Behind each root of a toy grabber's bending finger, an outer beam has to be held to an inner one without rattling. Please design the piece between them.

Datum: its centre. Holes at −8 and +8 mm along the beams, on both sides, bore 4.0 mm, with a recess 5.1 mm wide and 0.9 mm deep at each face. The beams run from 4.1 to 11.9 mm either side of the middle plane. In front, the finger's last round cell begins 12.2 mm from the datum; behind, there is free space. One 3.8 mm kit pin should be able to enter from above at the centre.

The outer beam passes on 3.5 N along its length and about 30 N mm in its plane, reversing with each squeeze. A child fits it by thumb, with less than 50 N, and may take it out again. 100,000 a year.

The loads are small: 30 N mm over pins 16 mm apart is 1.9 N a pin, and half of the 3.5 N along the beam, at right angles to it, makes that 2.6 N. Play matters more, because the load reverses with every squeeze.

So the four built-in pins, 3.8 mm in 4.0 mm bores, each have four short ribs that measure 4.08 mm across and take up the gap. Their slits are 5.5 mm long, which keeps the legs stiff. The lips reach 4.6 mm and hold an estimated 24 N a pin, to be tested, yet slope at 45° so that a hand can pull them out.

Acetal suits the springing legs. The body is 23.8 mm long, leaving 0.3 mm to the finger's cell, and 7.8 mm square.

The upright hole sits in the middle. Pockets from above and below hollow out both ends round a 4.4 mm tube. The pins' bores run right through the body, so core pins on the two slides of the injection mould meet at its centre.

The part in FreeCAD (millimetres):

```python
"""Root block. The origin is its centre; X runs along the beams to the rear, and Y is up."""

import math
import FreeCAD as App
import Part
from FreeCAD import Vector

PITCH = 8.0
PLAY = 0.2
WIDTH = PITCH - PLAY  # a beam's square section, and this block's
DRAFT, HOLE_DRAFT = 1.0, 0.6
LEAD_IN = 0.3  # the chamfer at the mouths of bores and on the ends of the friction ribs
BORE_D = 4.0
RECESS_D, RECESS_DEPTH = 5.1, 0.9  # takes a pin's collar or lips
NOTCH_WIDTH, NOTCH_DEPTH = 1.6, 2.6
RIM = 1.1
CORING_DEPTH = 2.9
GATE_SINK, GATE_NOTCH = 0.5, 2.4  # where a gate lies on a face that fits, its scar is sunk in a flat or notch so deep and wide
PIN_D, PIN_BORE = BORE_D - PLAY, 1.8
PIN_SHORTFALL = 0.15  # a pin ends this far inside its last layer
LIP_RISE = 0.3  # a lip is a disc of the bore's size, set so far out: its leg closes by as much
LIP_SLOPE, LIP_LAND, LIP_LEAD = 0.5, 0.2, 0.6  # the back slopes at 45 degrees, so that a hand can pull the kit apart
SLIT_WIDTH = 1.2
FIRM_SLIT = 5.5  # loose pins and root blocks: 3.1% strain while they pass the bore, and the lips hold 24 N an end
FRICTION_FIT = 0.08  # interference of the four ribs that take the play out of a fixed joint
FRICTION_R, FRICTION_ANGLE, FRICTION_FROM = 0.8, 55, 0.9  # the ribs lie about the slit's root, and so leave the lips open
FRICTION_TO = 3.3  # where the ribs end
BLOCK_LENGTH = 3 * PITCH - PLAY
BLOCK_POCKET = WIDTH - 2 * RIM
PIN_TUBE_D = 4.4

ORIGIN = Vector(0, 0, 0)
X_AXIS, Y_AXIS, Z_AXIS = Vector(1, 0, 0), Vector(0, 1, 0), Vector(0, 0, 1)


def drafted_block(length, width, height, taper):
    """A block along Z from a rectangle centred on the origin; it narrows towards its far end if taper is positive."""
    inset = abs(height) * math.tan(math.radians(taper))
    wires = []
    for z, step in ((0, 0), (height, inset)):
        x, y = length / 2 - step, width / 2 - step
        wires.append(Part.makePolygon([Vector(-x, -y, z), Vector(x, -y, z), Vector(x, y, z), Vector(-x, y, z), Vector(-x, -y, z)]))
    return Part.makeLoft(wires, True, True)


def pin_hole(notch_length):
    """The room of a round hole along Z, narrowest in the middle, with a chamfer, a recess and two notches at each mouth."""
    slope = math.tan(math.radians(HOLE_DRAFT))
    floor = WIDTH / 2 - RECESS_DEPTH
    depth = RECESS_DEPTH + PLAY
    bore = Part.makeCone(BORE_D / 2, BORE_D / 2 + PITCH / 2 * slope, PITCH / 2)
    mouth = Part.makeCone(BORE_D / 2, BORE_D / 2 + LEAD_IN, LEAD_IN, Vector(0, 0, floor - LEAD_IN))
    recess = Part.makeCone(RECESS_D / 2, RECESS_D / 2 + depth * slope, depth, Vector(0, 0, floor))
    notches = drafted_block(notch_length, NOTCH_WIDTH, -NOTCH_DEPTH - PLAY, HOLE_DRAFT)
    notches.translate(Vector(0, 0, WIDTH / 2 + PLAY))
    half = bore.multiFuse([mouth, recess, notches]).removeSplitter()
    return half.fuse(half.mirror(ORIGIN, Z_AXIS)).removeSplitter()


def lip(back, lead):
    """A disc of the bore's size along Z: its land ends at the origin, with a ramp so long behind it and one before it."""
    edge, narrow = BORE_D / 2, BORE_D / 2 - LIP_SLOPE
    land = Part.makeCylinder(edge, LIP_LAND, Vector(0, 0, -LIP_LAND))
    behind = Part.makeCone(narrow, edge, back, Vector(0, 0, -LIP_LAND - back))
    before = Part.makeCone(edge, narrow, lead)
    return land.multiFuse([behind, before]).removeSplitter()


def friction_rib(end):
    rib = Part.makeCylinder(FRICTION_R, end - FRICTION_FROM, Vector(0, 0, FRICTION_FROM))
    return rib.makeChamfer(LEAD_IN, [e for e in rib.Edges if isinstance(e.Curve, Part.Circle)])


def peg(slit, root=0):
    """A pin's slit end, solid, along Z, with friction ribs and two lips at its tip; root reaches back into what carries it."""
    tip = PITCH - PIN_SHORTFALL
    core = Part.makeCylinder(PIN_D / 2, root + tip - LIP_LEAD, Vector(0, 0, -root))
    disc = lip(LIP_SLOPE, LIP_LEAD)
    lips = [disc.translated(Vector(rise, 0, tip - LIP_LEAD)) for rise in (LIP_RISE, -LIP_RISE)]
    rib = friction_rib(FRICTION_TO).translated(Vector((BORE_D + FRICTION_FIT) / 2 - FRICTION_R, 0, 0))
    turns = (FRICTION_ANGLE, -FRICTION_ANGLE, 180 + FRICTION_ANGLE, 180 - FRICTION_ANGLE)
    ribs = [rib.rotated(ORIGIN, Z_AXIS, turn) for turn in turns]
    solid = core.multiFuse(lips + ribs).removeSplitter()

    r = SLIT_WIDTH / 2
    y, low, high = -PIN_D, tip - slit + r, tip + slit
    outline = Part.Wire([
        Part.Arc(Vector(-r, y, low), Vector(0, y, low - r), Vector(r, y, low)).toShape(),
        Part.LineSegment(Vector(r, y, low), Vector(r, y, high)).toShape(),
        Part.LineSegment(Vector(r, y, high), Vector(-r, y, high)).toShape(),
        Part.LineSegment(Vector(-r, y, high), Vector(-r, y, low)).toShape(),
    ])
    return solid.cut(Part.Face(outline).extrude(Vector(0, 2 * PIN_D, 0)))


def pin_bore(start):
    """The tapered room inside a peg, from start to its tip."""
    length = PITCH - start
    return Part.makeCone(PIN_BORE / 2 - length * math.tan(math.radians(HOLE_DRAFT)), PIN_BORE / 2, length, Vector(0, 0, start))


shank = peg(FIRM_SLIT, PLAY)
upright_holes = (0,)
pockets = (-1, 1)

bore = pin_bore(-PITCH / 2)
room = pin_hole(WIDTH - 2 * RIM).rotated(ORIGIN, X_AXIS, 90)
pins = [
    (App.Placement(Vector(end * PITCH, 0, 0), App.Rotation(X_AXIS, way)) * App.Placement(Vector(0, 0, PITCH / 2), App.Rotation())).toMatrix()
    for end in (1, -1)
    for way in (0, 180)
]

pocket = drafted_block(BLOCK_POCKET, BLOCK_POCKET, -CORING_DEPTH, DRAFT).translated(Vector(0, 0, WIDTH / 2))
pocket = pocket.rotated(ORIGIN, X_AXIS, 90)
pocket = pocket.cut(Part.makeCylinder(PIN_TUBE_D / 2, WIDTH, Vector(0, 0, -WIDTH / 2)))
pocket_pair = (pocket, pocket.mirror(ORIGIN, Y_AXIS))

half = drafted_block(BLOCK_LENGTH, WIDTH, WIDTH / 2, DRAFT)
part = half.fuse(half.mirror(ORIGIN, Z_AXIS)).removeSplitter().rotated(ORIGIN, X_AXIS, 90)
gate = drafted_block(2 * GATE_SINK, GATE_NOTCH, WIDTH / 2, -DRAFT).rotated(ORIGIN, X_AXIS, 90)
part = part.cut(gate.translated(Vector(BLOCK_LENGTH / 2, 0, 0)))
part = part.multiFuse([shank.transformed(pin) for pin in pins]).removeSplitter()
for pin in pins:
    part = part.cut(bore.transformed(pin))
for k in upright_holes:
    part = part.cut(room.translated(Vector(k * PITCH, 0, 0)))
for k in pockets:
    for side in pocket_pair:
        part = part.cut(side.translated(Vector(k * PITCH, 0, 0)))

result = part.removeSplitter()
Part.show(result)
```
